A robot arm's cast base has a round service opening underneath, closed by a flat steel plate. This part keeps dry grinding dust out of the joint.

1. Measured from the opening's centre, the opening is 168 mm across. Round it runs a recess 177 mm across and 1 mm deep.
2. Outside the recess lies a flat metal land, up to 192 mm across. The plate is pulled against it by six M4 screws on a 184 mm circle.
3. The plate must seat metal to metal, so that its screws stay tight.
4. The plate is 1.5 mm thick and must not bulge.
5. The plate comes off a few times in the arm's life.
6. 400 a year.

The recess sets the working height: with the plate down on its land, 1 mm is left. I cut a flat ring from 1.5 mm soft foam, so closing the plate squeezes it by a third. The metal land takes the screws' force, and the foam only has to press back lightly, which a 1.5 mm plate can stand.

The ring is 168 mm inside, level with the opening, and 176.4 mm outside. That leaves 0.3 mm all round in the recess, so it drops in without buckling, and the recess wall centres it. It is 4.2 mm wide and lies wholly inside the screw circle, so it needs no holes.

Laser cutting from sheet needs no die, and the shape has no other features.

CAD program (build123d, mm):

```python
"""Bottom gasket."""

import math
from collections import namedtuple
from build123d import *

X, Y, Z = Vector(1, 0, 0), Vector(0, 1, 0), Vector(0, 0, 1)
HATCH_R = 84


def outline(corners):
    """A flat face through (x, y) corners; a third number rounds that corner or, if negative, chamfers it."""
    points, edges, ends = [Vector(*c[:2]) for c in corners], [], []
    for k, corner in enumerate(corners):
        p, r = points[k], corner[2] if len(corner) > 2 else 0
        a, b = (points[k - 1] - p).normalized(), (points[(k + 1) % len(points)] - p).normalized()
        half = math.acos(max(-1, min(1, a.dot(b)))) / 2
        leg = r / math.tan(half) if r > 0 else -r
        ends.append((p + a * leg, p + (a + b).normalized() * (r / math.sin(half) - r) if r > 0 else None, p + b * leg))
    for k, (first, middle, last) in enumerate(ends):
        if (first - ends[k - 1][2]).length > 1e-6:
            edges.append(Edge.make_line(ends[k - 1][2], first))
        if middle is not None:
            edges.append(Edge.make_three_point_arc(first, middle, last))
        elif first != last:
            edges.append(Edge.make_line(first, last))
    face = Face(Wire(edges))
    return face if face.normal_at().Z > 0 else -face


def disc(d):
    return Face(Wire.make_circle(d / 2))


def facing(at, way):
    """The plane through a point that looks that way."""
    way = Vector(way)
    return Plane(at, x_dir=Y if abs(way.X) > 0.9 else X, z_dir=way)


def spun(profile, at=(0, 0, 0), way=Z):
    """A solid of revolution through (radius, height) corners."""
    return Solid.revolve(Plane.XZ * outline(profile), 360, Axis.Z).transform_shape(facing(at, way).reverse_transform)


def drill(holes):
    """Cuts holes from the piece being built."""
    tools = []
    for h in holes:
        point = h.d / 2 * math.tan(math.radians(31)) if h.kind == "blind" else 0
        thread = [(h.tap / 2, 0), (h.tap / 2, -h.thread), (h.d / 2, -h.thread)] if h.tap else [(h.d / 2, 0)]
        rest = [(h.d / 2, -h.depth)] if h.depth > h.thread else []
        tools.append(spun([(0, 0), *(thread if rest else thread[:2]), *rest, (0, -h.depth - point)], h.at, h.way))
    for kind in ("flat", "through", "blind", "reamed"):
        if some := [t for t, h in zip(tools, holes) if h.kind == kind]:
            add(some, mode=Mode.SUBTRACT)


FOAM_T = 1.5
GASKET_D = 177
Sheet = namedtuple("Sheet", "face thickness taps", defaults=((),))
TRAVEL = 4


def pierced(shape, *holes, slots=None):
    """A sheet's outline less round holes (points, diameter) and slots (points, width, angle)."""
    with BuildSketch() as sheet:
        add(shape)
        for points, d in holes:
            with Locations(*points):
                Circle(d / 2, mode=Mode.SUBTRACT)
        if slots:
            with Locations(*slots[0]):
                SlotCenterToCenter(TRAVEL, slots[1], slots[2], mode=Mode.SUBTRACT)
    return sheet.sketch.face()


def bottom_gasket():
    return Sheet(pierced(disc(GASKET_D - 0.6), ([(0, 0)], 2 * HATCH_R)), FOAM_T)


sheet = bottom_gasket()

with BuildPart() as piece:
    extrude(sheet.face, amount=sheet.thickness, dir=Z)
    drill(sheet.taps)

result = piece.part
```
